Job: stop a pair of plastic slide liners from creeping along an aluminium slot in a lift truck clamp.

- It screws into the slot's floor, which is 20 mm thick with an M16 × 2 thread right through. A steel plate closes the far side.
- It has to be fitted and removed from the front, through a neck 23 mm wide.
- The liners have notches for a 21 mm round head. Their running face is 5 mm above the floor, and a steel slide passes over it.
- The slide's drag puts up to about 2 kN sideways on the head.
- It must seat firmly and not work up into the slide's path.
- 2,400 a year.

The head has to do two things: pass a 23 mm neck and stay below a 5 mm running face. At 21 mm across and 3.5 mm high it does both, with 1.5 mm left under the slide.

It seats on the slot floor, so its height doesn't depend on how far the thread is cut. A relief 13 mm across and 3 mm long under the head lets it pull right down. The body is 18 mm long, 2 mm short of the plate behind.

Seating alone doesn't lock it: the drag reverses with every stroke, and three quarters of a turn would lift the head 1.5 mm, into the slide. So it goes in with medium-strength threadlocker on degreased threads, which a key can still undo.

An 8 mm hexagon socket takes a key from the front. It is 8 mm deep, so it runs on past the thin head into the shank. That leaves about 76 mm² of steel at the relief, and 2 kN makes 26 MPa in shear.

The load is light and the part is round, so it is turned from free-cutting bar, which suits 2,400 small pieces a year.

The part in CadQuery (millimetres):

```python
"""Liner plug. z = 0 is the slot's floor."""

from math import cos, radians, tan
import cadquery as cq

plug_d = 16
plug_l = 18
plug_head_d, plug_head_h, plug_key, plug_key_depth = 21, 3.5, 8, 8  # it goes in through the slot's neck and seats on its floor
plug_relief_d, plug_relief_l = 13, 3


def drilled(d, depth, point=140):
    """The room that a drill leaves, from z = 0 downward."""
    tip = d / 2 / tan(radians(point / 2))
    outline = [(0, 0), (d / 2, 0), (d / 2, -depth), (0, -depth - tip)]
    return cq.Workplane("XZ").polyline(outline).close().revolve(360, (0, 0, 0), (0, 1, 0))


def half_section(points):
    """The (r, z) outline of a turned piece."""
    return cq.Workplane("XZ").polyline(points).close()


def key_socket(af, z):
    return cq.Workplane("XY").workplane(offset=z).polygon(6, af / cos(radians(30)))


r, head, tip = plug_d / 2, plug_head_d / 2, plug_relief_d / 2
profile = [
    (0, plug_head_h), (head - 0.5, plug_head_h), (head, plug_head_h - 0.5), (head, 0), (tip, 0), (tip, -plug_relief_l),
    (r, -plug_relief_l), (r, r - tip - plug_l), (tip, -plug_l), (0, -plug_l),
]
plug = (
    half_section(profile)
    .revolve(360, (0, 0, 0), (0, 1, 0))
    .cut(drilled(plug_key, plug_key_depth + 2).translate((0, 0, plug_head_h)))
    .cut(key_socket(plug_key + 0.1, plug_head_h).extrude(-plug_key_depth))
)

result = plug
```
